Please design the ring that seals against the ball in a small valve. There are two per valve, so 200,000 a year.

Distances are along the pipe from the centre of the 13.5 mm ball. Each ring sits in a pocket 12 mm across, with its mouth at 4.4 mm and its floor at 7 mm. The passage is 8 mm. When open, the ball shows a flat end at 5.15 mm, and its rounded edge reaches about 9 mm across. When shut, the sphere is unbroken out to 5.05 mm from the pipe axis.

There is no adjustment and no spring. Ball, pockets and both rings together may stray by ±0.19 mm, and the seal must still hold at low pressure and in vacuum. At 20 bar the ball pushes with 142 N. The ring runs dry or wet in air, water and oil, -20 to +80 °C, and must turn easily.

Low friction without grease, and resistance to all three media, point to PTFE. It can't be injection moulded, so the ring is turned from sintered tube.

The dish is a 13.5 mm sphere set 0.15 mm into the ball. Two rings give 0.3 mm of squeeze, more than the 0.19 mm that tolerances can take away. It touches in a band from 8.8 to 10.15 mm across. Inside 8.8 mm the face falls away, so the open ball's flat end stays clear.

A solid ring would turn a small error into a large change of force. The back is therefore hollowed by 0.3 mm at the bore, and the ring stands on a rim that starts at 10.6 mm. The narrow rim beds in and lets the ring flex.

The outside is 12.06 mm, lightly tight in its pocket, so it stays put during assembly. Loss of squeeze through creep over years has to be tested.

The part in FreeCAD (millimetres):

```python
"""Seat. The dish stands SEAT_SQUEEZE into the ball, and is relieved inside its band, clear of the open ball's edge.
The back is hollow: the seat stands on its rim, which beds in and lets it flex."""

from math import sqrt
import FreeCAD as App
import Part
from FreeCAD import Vector

BREAK = 0.3
BORE = 8
BALL_D = 13.5
SEAT_FRONT, SEAT_BACK, SEAT_SQUEEZE, SEAT_TIGHT, BAND_D, RELIEF_Y = 4.3, 7, 0.15, 0.06, 8.8, 5.6
SEAT_RIM_D, SEAT_HOLLOW = 10.6, 0.3
POCKET_D = 12
SEAT_D = POCKET_D + SEAT_TIGHT
SEAT_RELIEF = [(BAND_D / 2, sqrt(BALL_D**2 - BAND_D**2) / 2 - SEAT_SQUEEZE), (BORE / 2, RELIEF_Y)]
SEAT_CONE = [(SEAT_RIM_D / 2, SEAT_BACK), (BORE / 2, SEAT_BACK - SEAT_HOLLOW)]


def on_dish(z):
    """The point of the dish's section at height z."""
    return Vector(sqrt((BALL_D / 2)**2 - (z + SEAT_SQUEEZE)**2), 0, z)


outline = [
    (SEAT_D / 2, SEAT_FRONT),
    (SEAT_D / 2, SEAT_BACK - BREAK),
    (SEAT_D / 2 - BREAK, SEAT_BACK),
    *SEAT_CONE,
    *SEAT_RELIEF[::-1],
]
points = [on_dish(SEAT_FRONT)] + [Vector(x, 0, z) for x, z in outline]
dish = Part.Arc(points[-1], on_dish((SEAT_FRONT + points[-1].z) / 2), points[0])
section = Part.Face(Part.Wire(Part.makePolygon(points).Edges + [dish.toShape()]))
seat = section.revolve(Vector(0, 0, 0), Vector(0, 0, 1), 360)

result = seat
Part.show(result)
```
